A level deck plate, 6 mm thick, meets an upright back plate, 10 mm thick, at a right angle, and this piece keeps the corner square at each side of a wearable device. From the inside corner, the deck has holes for M3 screws 17.5 and 28.5 mm forward, and the back plate has them 10 and 22 mm down. All four screws reach 10 mm past the plates' inner faces. In the worst case the deck pulls forward with 206 N at each side for a moment. The plates are clear so that the mechanism can be filmed, and the corner should not block that view. Ten a year, used dry and indoors.

The screws enter through two faces at right angles, so the simplest piece is a flat one with threads in its edges. It is laser-cut from 10 mm clear acrylic, which leaves 3.5 mm of wall beside each M3 thread.

The top edge is 33 mm long and the rear edge 30 mm. The front is 17 mm high, enough for a threaded hole that ends 13.3 mm down, and the lower front corner is cut off at a slant. The threads are 11.5 mm deep for 10 mm of screw. The holes from above and behind miss each other by about 2.7 mm.

If the gusset took the whole 206 N, it would tip about its lower rear corner, with the rear screws 20 and 8 mm above it. The upper one then carries 206 × 30 × 20 / (20² + 8²) = 266 N. Over half the thread's cylinder, 47 mm², that is 5.7 MPa, acceptable for a moment.

CAD program (build123d, mm):

```python
"""Gusset. Its square corner at the origin."""

from build123d import *

HEAVY = 10
PITCH = {2: 0.4, 2.5: 0.45, 3: 0.5, 4: 0.7, 5: 0.8, 6: 1}
BACK_X = 42
GUSSET_L = 33
GUSSET_H, GUSSET_NOSE = 30, 17
GUSSET_TOP_X, GUSSET_DROPS = (13.5, 24.5), (10, 22)
M3_TAP = 11.5


def tapped(d, depth):
    """The room of a blind tapped hole, downward from z = 0: thread, two pitches of core hole, drill point."""
    core, bottom = (d - PITCH[d]) / 2, depth + 2 * PITCH[d]
    with BuildPart() as room:
        with BuildSketch(Plane.XZ):
            Polygon((0, 0), (0, -bottom - 0.6 * core), (core, -bottom), (core, -depth), (d / 2, -depth), (d / 2, 0), align=None)
        revolve(axis=Axis.Z)
    return room.part


with BuildPart() as gusset:
    with BuildSketch():
        Polygon((0, 0), (-GUSSET_L, 0), (-GUSSET_L, -GUSSET_NOSE), (-GUSSET_L / 2, -GUSSET_H), (0, -GUSSET_H), align=None)
    extrude(amount=HEAVY)
    with Locations(*[Pos(x - BACK_X, 0, HEAVY / 2) * Rot(-90, 0, 0) for x in GUSSET_TOP_X], *[Pos(0, -drop, HEAVY / 2) * Rot(0, 90, 0) for drop in GUSSET_DROPS]):
        add(tapped(3, M3_TAP), mode=Mode.SUBTRACT)

result = gusset.part
```
